Design the lever that carries the user's push from a knob on the cabinet's front to the lock ring inside. Take the ring's axis and its top face as datum.

The ring is a flat band from 234 to 278 mm radius, clear of slots where the lever sits. It turns 7° each way from straight ahead. The lever leaves the cabinet through a level slot 106 mm long and 5 mm high, centred 2 mm above the ring's face. The slotted plate's outer face is 349 mm in front of the axis.

The knob has a socket for a 10 x 4 mm bar, from 354 to 367 mm radius. An upright M3 set screw enters it from below at 361 mm and needs a thread to hold in.

The hand pushes along the slot with up to 50 N at 362 mm radius. Expect warmth and damp inside, ethanol outside. Quantity: 600 a year.

The lever must be broad where it joins the ring and slim where it passes the slot. A flat piece of 4 mm stainless 304 does both. It is laser-cut, tapped M3 at 361 mm radius, tumbled, welded to the ring and pickled.

Its root is 28 mm wide and lies on the ring for 39 mm. It stops 5 mm short of the ring's inner edge, which leaves room for a weld there.

From the ring's rim it tapers to 10 mm at 335 mm radius, before the slot. At the end of its travel the lever's centre is 349 × tan 7° = 43 mm off the middle. The full 28 mm would reach 57 mm and strike the slot's end at 53 mm; 10 mm reaches only 48 mm. The thickness leaves 0.5 mm above and below.

The slim part is the weakest: 50 × 27 / (4 × 10² / 6) = 20 MPa.

The part in OpenSCAD (millimetres):

```openscad
// Lock lever.

$fn = 96;

RING_T = 4;
RING_IN = 234;
RING_OUT = 278;
LEVER_W = 10;
LEVER_END = 367;
KNOB_R = 354;
KNOB_SCREW_AT = 7;

eps = 0.01;

module outline() {
    // round the outer corners, then the inner ones
    offset(r = -2) offset(delta = 2)
        offset(r = 2) offset(delta = -2)
            polygon([
                [RING_IN + 5, -14],
                [RING_OUT, -14],
                [335, -LEVER_W / 2],
                [LEVER_END, -LEVER_W / 2],
                [LEVER_END, LEVER_W / 2],
                [335, LEVER_W / 2],
                [RING_OUT, 14],
                [RING_IN + 5, 14]
            ]);
}

module lever() {
    difference() {
        linear_extrude(height = RING_T) outline();
        translate([KNOB_R + KNOB_SCREW_AT, 0, -eps])
            cylinder(r = 1.5, h = RING_T + 2 * eps);  // M3
    }
}

lever();
```
